A satellite antenna with compass, 40 g, stands on a short mast above one arm of a quadcopter. The part wanted joins the mast to the arm.

Datum: the arm's axis, level, and the mast's axis, which crosses it at a right angle. The arm is a tube of 35 mm outside with a 7 mm hole on top, on the mast's axis. The mast is a tube of 14 x 1 mm whose lower end is 20 mm above the arm's axis. The antenna's 2.8 mm lead runs down the mast into the arm, and a rubber seal for a 7 mm hole closes round it just below the mast.

A strap comes up from below and stops 0.5 mm short of the arm's axis. Its two 2.9 mm thread-forming screws are 23.5 mm either side of that axis and reach 8 mm above it.

Allow for 20 N sideways at the antenna, 96 mm up, when someone grabs it. Rain, -20 to 50 °C, 300 a year, non-magnetic.

The half-clamp opens downward and its socket upward, so a plain two-part mould without slides could make it. At 300 a year I don't want to pay for even that, so it is printed from PA12 powder, which also takes thread-forming screws and doesn't disturb the compass.

The saddle is 18 mm long and 3 mm thick round the arm. A flange 12 mm wide carries the screws, with 2.4 mm pilot holes right through. The part stops 0.5 mm above the arm's axis, so the strap can draw it tight.

The column is 17.6 mm across. Its upper 12 mm is bored 14.2 mm for the mast, which is bonded in and stands on a shoulder. Below the shoulder a 7 mm way takes the seal and leads on to the hole in the arm.

20 N at 76 mm above the shoulder is 1.5 N m. On the column's 308 mm³ that makes 5 MPa, low for this nylon.

The model, in CadQuery:

```python
"""Mast foot."""

import cadquery as cq

PILOT_D = 2.4  # for thread-forming screws 2.9
TUBE_D = 35
ROOT_SPLIT = 1
MAST_D = 14
MAST_FROM = 20
MAST_CLAMP_L, MAST_CLAMP_D, MAST_SCREW_Y = 18, 41, 23.5
MAST_HOLE = 7

flange = (
    cq.Workplane("XY")
    .box(MAST_CLAMP_L - 6, 2 * MAST_SCREW_Y + 9, 20)
    .edges("|Z")
    .fillet(3)
)
socket = cq.Workplane("XY").circle(MAST_D / 2 + 1.8).extrude(MAST_FROM + 12)
below_split = cq.Workplane("XY", origin=(0, 0, ROOT_SPLIT / 2)).box(
    40, 80, 30 + ROOT_SPLIT / 2, centered=(True, True, False)
).translate((0, 0, -30 - ROOT_SPLIT / 2))
tube = cq.Workplane("YZ").circle(TUBE_D / 2).extrude(MAST_CLAMP_L / 2, both=True)

clamp = (
    cq.Workplane("YZ")
    .circle(MAST_CLAMP_D / 2)
    .extrude(MAST_CLAMP_L / 2, both=True)
    .union(flange)
    .union(socket)
    .cut(cq.Workplane("XY", origin=(0, 0, MAST_FROM)).circle((MAST_D + 0.2) / 2).extrude(12))
    .cut(cq.Workplane("XY").circle(MAST_HOLE / 2).extrude(MAST_FROM))
    .cut(below_split)
    .cut(tube)
    .cut(
        cq.Workplane("XY", origin=(0, 0, 10))
        .pushPoints([(0, s * MAST_SCREW_Y) for s in (-1, 1)])
        .circle(PILOT_D / 2)
        .extrude(-15)
    )
)

result = clamp
```
